Background: a sheet-metal suction chamber leaks at its four upright corners, where a cross wall meets a side panel at 90 degrees. Each corner must be closed after assembly, from inside the chamber.

Datum: underside of the chamber's roof, at the side panel's inner face.
- The roof's skirt, 1.21 mm thick, lines the side panel down to 68.8 mm; below that the panel is bare.
- The cross wall leaves a 0.25 mm gap at the skirt. Lower down its edge is bent away with a 2.4 mm outside radius, and relief slots reach 4.0 mm from the side panel.
- Another seal, 8 mm wide, already runs round the edge of the chamber floor; its top is at 239.8 mm.
- Vacuum up to 12 kPa; powder-coated steel; some vibration.
- 1200 corners a year, worked by hand through an opening in the roof.

The gap changes from a 0.25 mm slit to an open bend groove with slots, so no one cut strip would fit it. Polyurethane sealant, gunned in and smoothed, follows every step, sticks to the coated steel and stays flexible under vibration. It needs no tool beyond the gun.

The bead extends 8 mm from the side panel along the cross wall. The relief slots reach 4.0 mm, so 4 mm of sound wall remains under the sealant beyond them. It is 4 mm thick over the slots, and vacuum pulls on it only across those small openings.

At the top it starts in the fold of the roof and lies against the skirt. At 68.8 mm it steps out 1.21 mm to the side panel. It runs 239.8 mm down to the seal on the chamber floor, so the two join without a break.

CAD program (build123d, mm):

```python
"""Upper bead. The origin lies at the roof's underside and the side panel's inner face, in the middle of the bead's thickness.
x runs along the cross wall, and y runs downward. DECK_Z (the roof's top) and BULKHEAD_Z (the chamber floor's top) are heights above the ground."""

from build123d import *

SHEET = 1.21  # 18 gauge
BEAD_W, BEAD_T = 8, 4  # a bead of polyurethane sealant shuts the open corners and bend reliefs of the air chambers
DECK_Z = 484
DECK_UNDER = DECK_Z - SHEET
DECK_SKIRT = 70
BULKHEAD_Z = 239  # suction above, exhaust below


def profile(corners):
    """Draws an outline in the open sketch; a corner is (x, y) or (x, y, radius)."""
    with BuildSketch(mode=Mode.PRIVATE) as outline:
        Polygon(*(corner[:2] for corner in corners), align=None)
        for x, y, radius in (corner for corner in corners if len(corner) == 3):
            fillet(outline.vertices().sort_by_distance((x, y))[0], radius)
    add(outline.sketch)


length = DECK_UNDER - BULKHEAD_Z - BEAD_T
rim_t = SHEET
rim_h = DECK_SKIRT
radius = SHEET

with BuildPart() as part:
    with BuildSketch():
        profile([(rim_t, 0, radius), (BEAD_W, 0), (BEAD_W, length), (0, length), (0, rim_h - rim_t), (rim_t, rim_h - rim_t)])
    extrude(amount=BEAD_T / 2, both=True)

result = part.part
```
